- Job: join both hip drives of a 55 kg walking robot to its waist.
- Datum: the point where the two hip axes cross. Each axis falls outward by 25°.
- Hip drives: each flange, 112 mm across, seats square to its axis, 46.5 mm out from the datum. A 94 mm case passes 23 mm further inward. Six M4 screws from outside and two 4 mm dowels lie on a 100 mm circle.
- Waist plate: lies 77.5 mm above the datum. Four M5 screws at x ±52, y ±20; 3 mm dowels at x ±52, y 0.
- Rear cover: two M3 screws at x ±52, 57 mm up, against faces 32 mm behind the datum.
- Loads: up to 330 N m about either hip axis; on one leg, 600 N with 76 N m sideways.
- Room: 70 mm to front and rear.
- Indoors, dry. 30 a year.

Two seats tilted by 25° and a level plate above them give a vee with two posts. I mill it from one block of 7075-T6: a bolted vee would put joints between the hip axes, and thirty a year pays for no forging die.

Each flank is 11 mm thick at the foot and 10.2 mm where it meets the post, with the 94 mm bore right through it and the M4 threads using its full thickness. A web about 12 mm thick joins the flanks at the bottom.

The posts are 12 mm wide and 64 mm deep, with the M5 screws on their middle line. If one hip's 330 N m goes up through both, bending is 330,000/(2 × 12 × 64²/6) = 20 MPa. Their rear faces take the cover's screws.

The vee is cut from front and back, the side outline from each side, and each hip seat on an angle plate. Inside corners of 7 mm let a half-inch cutter through.

The model, in CadQuery:

```python
"""Pelvis bracket. A vee whose two flanks take the hip pitch modules, with two posts for the waist plate.
z = 0 is the floor, 901 mm below the brief's datum, and +y is the rear."""

import math
import cadquery as cq

HIP_Z, HIP_CANT = 901, 25  # the hip pitch axes cross here and fall outward
WAIST_Z = 1050
SIDES = {"left": 1, "right": -1}
LEAD_IN = 0.3
PRESS = 0.02
PITCH = {3: 0.5, 4: 0.7, 5: 0.8}
FOOT_FLANGE = 8
MOUNT_DOWEL = (4, 10)
MEDIUM_REAR, MEDIUM_PLATE_T = 63.5, 8
LARGE_GEAR_LOW, LARGE_REAR, LARGE_CASE_D = 43, 74, 94
LARGE_STACK_SCREWS = (4, 45, 6, 100)  # thread, length, count, bolt circle
HIP_FLANGE = 97.5
COVER_SCREW, FRAME_R = (3, 10), 7  # FRAME_R: inside corners, for a half-inch cutter
PELVIS_RING, PELVIS_WALL, PELVIS_POST = 58, 11, (46, 58, 32)  # posts: inner and outer x, half depth
PELVIS_SIDE = [(32, 985), (32, 946), (58, 906), (58, 857), (20, 822)]
WAIST_BOLTS = [(x, y) for x in (-52, 52) for y in (-20, 20)]
FRAME_DOWEL = (3, 8)
BOSS_FLOOR = 3
FAR = 200
MOUNT_FACE = LARGE_GEAR_LOW + FOOT_FLANGE
WAIST_PLATE_Z = WAIST_Z - MEDIUM_REAR - MEDIUM_PLATE_T


def both_sides(half):
    """The corners of a symmetric outline, from those of its +x half."""
    return [*half, *((-x, z) for x, z in reversed(half))]


def at_heights(*heights):
    """Picks the edges whose centres lie at one of these heights."""
    return lambda edge: any(abs(edge.Center().z - z) < 0.01 for z in heights)


def turned_holes(places, profile):
    """Tools for round holes down the z axes of the places, from a half section (radius, z)."""
    hole = cq.Workplane("XZ").polyline(profile).close().revolve(360, (0, 0, 0), (0, 1, 0)).val()
    return places.eachpoint(lambda loc: hole.moved(loc), True)


def tap(places, d, reach):
    """Blind threads for screws that reach so far in: tapped two pitches further, and drilled two more."""
    full, core = reach + 2 * PITCH[d], d - PITCH[d]
    end = full + 2 * PITCH[d]
    return turned_holes(places, [(0, 0), (d / 2, 0), (d / 2, -full), (core / 2, -full), (core / 2, -end), (0, -end - 0.3 * core)])


def ream(places, d, depth):
    """Holes for a dowel, bush or pilot that goes in from above."""
    return turned_holes(places, [(0, 0), (d / 2 + LEAD_IN, 0), (d / 2, -LEAD_IN), (d / 2, -depth), (0, -depth)])


def on_hip_axis(along, above):
    cant = math.radians(HIP_CANT)
    return (along * math.cos(cant) + above * math.sin(cant),
            HIP_Z - along * math.sin(cant) + above * math.cos(cant))


def mount_plane(side):
    """The seat of a hip module, with z outward along the hip pitch axis."""
    cant = math.radians(HIP_CANT)
    x, z = on_hip_axis(HIP_FLANGE - MOUNT_FACE, 0)
    return cq.Plane(origin=(side * x, 0, z),
                    xDir=(math.sin(cant), 0, side * math.cos(cant)),
                    normal=(side * math.cos(cant), 0, -math.sin(cant)))


seat, (inner, outer, post_y) = HIP_FLANGE - MOUNT_FACE, PELVIS_POST
shoulder = on_hip_axis(seat, PELVIS_RING)
floor = on_hip_axis(seat - PELVIS_WALL, -50)
post_foot = (inner, on_hip_axis(seat - PELVIS_WALL, 30.5)[1])
post_root = (outer, shoulder[1] + 12)
half = [floor, post_foot, (inner, WAIST_PLATE_Z), (outer, WAIST_PLATE_Z),
        post_root, shoulder, on_hip_axis(seat, -PELVIS_RING)]

# the vee and its posts, seen from the front
piece = (
    cq.Workplane("XZ")
    .polyline(both_sides(half)).close()
    .extrude(FAR, both=True)
    .edges("|Y").filter(at_heights(floor[1], post_foot[1], post_root[1]))
    .fillet(FRAME_R)
)

# the outline from the side
side_view = (
    cq.Workplane("YZ")
    .polyline(both_sides(PELVIS_SIDE)).close()
    .extrude(FAR, both=True)
    .edges("|X").filter(at_heights(946)).fillet(12)
    .edges("|X").filter(at_heights(906, 857)).fillet(25)
)
piece = piece.intersect(side_view)

# the bore, dowels and screws of each hip module
thread, _, count, bolt_circle = LARGE_STACK_SCREWS
for side in SIDES.values():
    mount = mount_plane(side)
    centre = cq.Workplane(mount).pushPoints([(0, 0)])
    dowels = cq.Workplane(mount).polarArray(bolt_circle / 2, 15, 360, 2)
    screws = cq.Workplane(mount).polarArray(bolt_circle / 2, 30, 360, count)
    piece = (
        piece
        .cut(ream(centre, LARGE_CASE_D, LARGE_REAR - MOUNT_FACE + 1))
        .cut(ream(dowels, MOUNT_DOWEL[0] + PRESS, MOUNT_DOWEL[1] / 2 + 1))
        .cut(tap(screws, thread, PELVIS_WALL - 1))
    )

# the waist plate's screws and pins
waist = cq.Workplane("XY", origin=(0, 0, WAIST_PLATE_Z))
piece = piece.cut(tap(waist.pushPoints(WAIST_BOLTS), 5, 16 - MEDIUM_PLATE_T))
pins = (
    cq.Workplane("XY", origin=(0, 0, WAIST_PLATE_Z))
    .pushPoints([(x, 0) for x, _ in WAIST_BOLTS[::2]])
    .circle((FRAME_DOWEL[0] - PRESS) / 2)
    .extrude(-(FRAME_DOWEL[1] / 2 + 1))
)
piece = piece.cut(pins)

# the threads for the cover's screws, in the backs of the posts
cover = cq.Workplane("ZX", origin=(0, post_y, 0)).pushPoints([(958, x) for x in (-52, 52)])
piece = piece.cut(tap(cover, COVER_SCREW[0], COVER_SCREW[1] - BOSS_FLOOR))

result = piece
```
